Closes the underside of a gripper's body, guides the piston's nose, stops it and carries its return spring. Heights are above the body's underside.
- Body: M18 x 1 thread from 1.8 to 11.5, cut by four jaw openings above 6.2. Below it is a 23 mm recess, 1.8 deep. Nothing may stand below the underside, where fingers pass.
- Jaw hubs: four, of 4.5 mm radius, centred at radius 13 and height 11.5. This piece must come out with them in place.
- Nose: 6.92 mm diameter, its end at 15.5 when vented. It must stop at 11.5. The cone above it then begins at 19.5.
- Spring: 4.5 mm outside, lower end at 7.5, 13 N.
- Load: 161 N on the stop. Greased; air must escape from the spring's room.
- 500 needed yearly.

The nose needs guiding as high up as possible, but the hubs leave only 17 mm between them. So the thread stops below the hubs' widest point, and a plain 16 mm neck goes up between them. The seat's top ends 0.4 mm under the cone at full stroke. The thread's upper corner clears the hubs by 0.38 mm.

The thread below the jaw openings is complete for 2.9 mm. Even alone it carries the stop load at 161 / (π × 17 × 2.9), about 1 MPa, so 6061-T6 is enough. Hard anodising protects the guide bore.

Thread, flange and 7 mm bore are turned in one chucking, which keeps the guide in line with the body. The bore's floor is the stop. Below it are the 5 mm spring pocket and a 2 mm vent into a broached 5 mm key socket. The flange sits 0.6 mm inside the underside.

The part in build123d (millimetres):

```python
"""Spring seat. Origin: the middle of the flange's outer face."""

from build123d import *

BODY_TOP = 103.2  # above the fingertips
BODY_H = 50
ROOF_DEPTH = 9
LEAD = 0.3  # lead-in of bores and shaft ends
THREAD_CHAMFER = 0.7
STROKE = 4
PISTON_H = 6
CONE_L = 19.5
GUIDE_D = 7
POCKET_D = 5
SEAT_POCKET_L = 4
SEAT_D = 18
SEAT_THREAD_TO = 8.8
SEAT_NECK_D, SEAT_H = 16, 18.5  # the neck stands between the jaws' eyes, comes out past them, and ends below the cone's flank at full stroke
SEAT_RELIEF_D, SEAT_RELIEF_W = 16.6, 1.5
FLANGE_D, FLANGE_H = 19.6, 1.2
FLANGE_RECESS_H = 1.8
KEY_AF, KEY_PLAY, KEY_DEPTH, KEY_DRILL_L, VENT_D = 5, 0.05, 4, 5, 2  # for a hexagon key to ISO 2936
SEAT_Z = BODY_TOP - BODY_H + FLANGE_RECESS_H - FLANGE_H
CROWN_Z = BODY_TOP - ROOF_DEPTH
CONE_Z = CROWN_Z - PISTON_H
STOP_H = CONE_Z - CONE_L - STROKE - SEAT_Z
UP = (Align.CENTER, Align.CENTER, Align.MIN)


def half_section(*points):
    """The half section of a turned piece, from (diameter, z) points."""
    with BuildSketch(Plane.XZ) as sketch:
        Polygon(*[(d / 2, z) for d, z in points], align=None)
    return sketch.sketch


def key_socket(across_flats, depth, drilled):
    """The room of a broached hexagon socket and its pilot hole, from the origin along +Z."""
    with BuildPart() as socket:
        with BuildSketch():
            RegularPolygon((across_flats + KEY_PLAY) / 2, 6, major_radius=False)
        extrude(amount=depth)
        Cylinder(across_flats / 2, drilled, align=UP)
    return socket.part


relief_to = FLANGE_H + SEAT_RELIEF_W
with BuildPart() as seat:
    revolve(half_section(
        (0, 0), (FLANGE_D - 2 * LEAD, 0), (FLANGE_D, LEAD), (FLANGE_D, FLANGE_H), (SEAT_RELIEF_D, FLANGE_H), (SEAT_RELIEF_D, relief_to),
        (SEAT_D, relief_to), (SEAT_D, SEAT_THREAD_TO - THREAD_CHAMFER), (SEAT_D - 2 * THREAD_CHAMFER, SEAT_THREAD_TO),
        (SEAT_NECK_D, SEAT_THREAD_TO), (SEAT_NECK_D, SEAT_H - LEAD), (SEAT_NECK_D - 2 * LEAD, SEAT_H), (0, SEAT_H)), Axis.Z)
    with Locations((0, 0, SEAT_H)):
        CounterSinkHole(GUIDE_D / 2, GUIDE_D / 2 + LEAD, SEAT_H - STOP_H, 90)
        Hole(POCKET_D / 2, SEAT_H - STOP_H + SEAT_POCKET_L)
        Hole(VENT_D / 2)
    add(key_socket(KEY_AF, KEY_DEPTH, KEY_DRILL_L), mode=Mode.SUBTRACT)

result = seat.part
```
